Between motor and lead screw, a flap actuator has three gear stages. This part takes the drive from the motor's pinion and hands it to the next wheel, lower down.

- It turns on a fixed, hardened 3 mm pin between two washers 10.9 mm apart. Heights count from the lower washer.
- Motor pinion: 13 teeth, module 0.5, shift +0.4, from 7.2 to 11.2 mm; axis 11.81 mm away.
- Next wheel: 27 teeth, module 0.7, shift -0.35, 19.8 mm across, from 0 to 2.6 mm; axis 13.36 mm away. It can rise by 0.4 mm.
- All teeth 20°. Both centre distances include 0.06 mm of play.
- It passes on 0.13 N m at about 1,900 rpm, either way.
- Greased once for life, -20 to 60 °C.
- 50,000 pieces a year.

One piece has to mesh at two heights, so I made it a wheel and a pinion joined by a hub. Pressed and sintered steel gives both sets of teeth without cutting. It is then hardened, the bore is honed, and oil fills the pores.

- **Teeth:** the centre distances call for 34 at module 0.5 and 11 at module 0.7. The pinion's +0.35 shift keeps nearly all undercut away.
- **Strength:** 0.13 N m at 3.85 mm is 34 N. With both gears drifted apart, 2.2 mm of tooth width still meshes: 34 x 1.5 x 6 / (2.2 x 1.15²) = 105 MPa at the root.
- **Hub:** 10.5 mm across, just over the 9.6 mm pinion, which gives the punch a plain step. It begins at 3.3 mm, so the next wheel, risen to 3.0 mm, clears it.
- **Length:** 10.5 mm, with 0.4 mm of float. The 3.03 mm bore runs right through, so forces at opposite ends tilt the gear little.

The part in FreeCAD (millimetres):

```python
"""First gear, drawn upside down: the wheel stands on z = 0, and the pinion's end at z = 10.5 faces the lower washer.
A hub carries the pinion past the last stage."""

import FreeCAD as App
import Part
from FreeCAD import Vector
from math import acos, cos, degrees, pi, radians, sin, tan

WHEEL_1 = (34, 0.5, -0.4)
PINION_1 = (11, 0.7, 0.35)
BACKLASH = 0.08
FACE_GAP = 0.7
PIN_RUN = 3.03
GEAR_1_H = 10.5
WHEEL_1_W = 3
WHEEL_2_W = 2.6


def polar(r, angle):
    return Vector(r * cos(radians(angle)), r * sin(radians(angle)), 0)


def spline(points):
    curve = Part.BSplineCurve()
    curve.interpolate(points)
    return curve.toShape()


def gear_outline(teeth, module, shift):
    """Involute teeth of 20 degrees, one of them on +x."""
    pitch, involute = teeth * module / 2, lambda a: tan(a) - a
    base, root = pitch * cos(radians(20)), pitch + module * (shift - 1.25)
    half = (module * (pi / 2 + 2 * shift * tan(radians(20))) - BACKLASH / 2) / (2 * pitch) + involute(radians(20))
    radii = [root + module * (0.1 + 2.15 * k / 5) for k in range(6)]
    flank = [(r, degrees(half - involute(acos(min(base / r, 1))))) for r in radii]
    edges = []
    for k in range(teeth):
        at, step = k * 360 / teeth, 360 / teeth
        up, down = ([polar(r, at + side * a) for r, a in flank] for side in (-1, 1))
        edges.append(spline(up))
        edges.append(Part.LineSegment(up[-1], down[-1]).toShape())
        edges.append(spline(down[::-1]))
        edges.append(Part.Arc(down[0], polar(root, at + step / 2), polar(radii[0], at + step - flank[0][1])).toShape())
    return Part.Face(Part.Wire(edges))


bore = PIN_RUN
hub_top = GEAR_1_H - WHEEL_2_W - FACE_GAP

wheel = gear_outline(*WHEEL_1).extrude(Vector(0, 0, WHEEL_1_W))
hub = Part.makeCylinder(10.5 / 2, hub_top - WHEEL_1_W, Vector(0, 0, WHEEL_1_W))
pinion = gear_outline(*PINION_1).extrude(Vector(0, 0, GEAR_1_H - hub_top))
pinion.translate(Vector(0, 0, hub_top))

gear = wheel.fuse(hub).fuse(pinion)
gear = gear.cut(Part.makeCylinder(bore / 2, GEAR_1_H))

result = gear
Part.show(result)
```
